The drive motor of a plastering machine hangs in a sheet trough under the carriage. The trough's front is open; this part closes it, but must let the motor's cooling air out.

From the middle of the trough's underside, in mm:
- The trough is 112 wide at the bottom and 192 wide at its top edge, 67.8 higher, with straight sloping sides. Its sheet is 1.52 stainless steel, and this part is joined to its front edge.
- The fan blows forward along the motor; give it at least 25 cm² of opening.
- No finger may get in: openings under 8 wide.
- Wash water and mortar splash from below. No load.
- One to a machine, 200 a year.

A flat plate is all this takes. I laser-cut it from 1.52 mm stainless 304, the same as the trough, so the two weld together without burning one away and are passivated as one.

The outline is the trough's own section, set 0.5 mm lower so a small step shows under the floor for the weld. Its corners are rounded 2 mm.

For the air I cut nine upright slots, 6 mm wide and about 52 mm long, at 12 mm pitch. Together they open 27 cm², just over what the fan needs, and 6 mm keeps fingers out. They all stand over the flat part of the floor, so they can be of one length. The webs between them are 6 mm too. The slots start 7 mm above the trough's underside and end 8.5 mm under the plate's top edge, so a closed frame remains all round.

CAD program (CadQuery, mm):

```python
"""Pan end. Drawn in the machine's x and z: the middle of the trough's underside is at x = -215, z = 131. The face on y = 0 meets the trough."""

import cadquery as cq

T_SKIN = 1.52
T_WALL = 3.04
T_SEAT = 9.53
CASTER_H = 150
RAIL_H = 31.75
RAIL_Z = CASTER_H + T_SEAT
RAIL_TOP = RAIL_Z + RAIL_H
BUFFER_H = 9
FRAME_Z = RAIL_TOP + BUFFER_H + T_WALL
WALL_LOW = FRAME_Z - T_WALL
SKIN_LOW = WALL_LOW - T_SKIN
DRIVE_X = -215
MOTOR_ROOM = 96
PAN_Z = 131
PAN_SLOPE = 40
TROUGH = [(DRIVE_X - MOTOR_ROOM, SKIN_LOW), (DRIVE_X - MOTOR_ROOM + PAN_SLOPE, PAN_Z), (DRIVE_X + MOTOR_ROOM - PAN_SLOPE, PAN_Z), (DRIVE_X + MOTOR_ROOM, SKIN_LOW)]


# Closes the front of the pan's trough; its slots let the motor's air out
slot_low, slot_high = PAN_Z + 10, SKIN_LOW - 12
slots = (
    cq.Workplane("XZ")
    .pushPoints([(x, (slot_low + slot_high) / 2) for x in range(DRIVE_X - 48, DRIVE_X + 49, 12)])
    .slot2D(slot_high - slot_low + 6, 6, 90)
    .extrude(T_SKIN)
)

result = (
    cq.Workplane("XZ")
    .polyline([(x, z - 0.5) for x, z in TROUGH])
    .close()
    .extrude(T_SKIN)
    .edges("|Y")
    .fillet(2)
    .cut(slots)
)
```
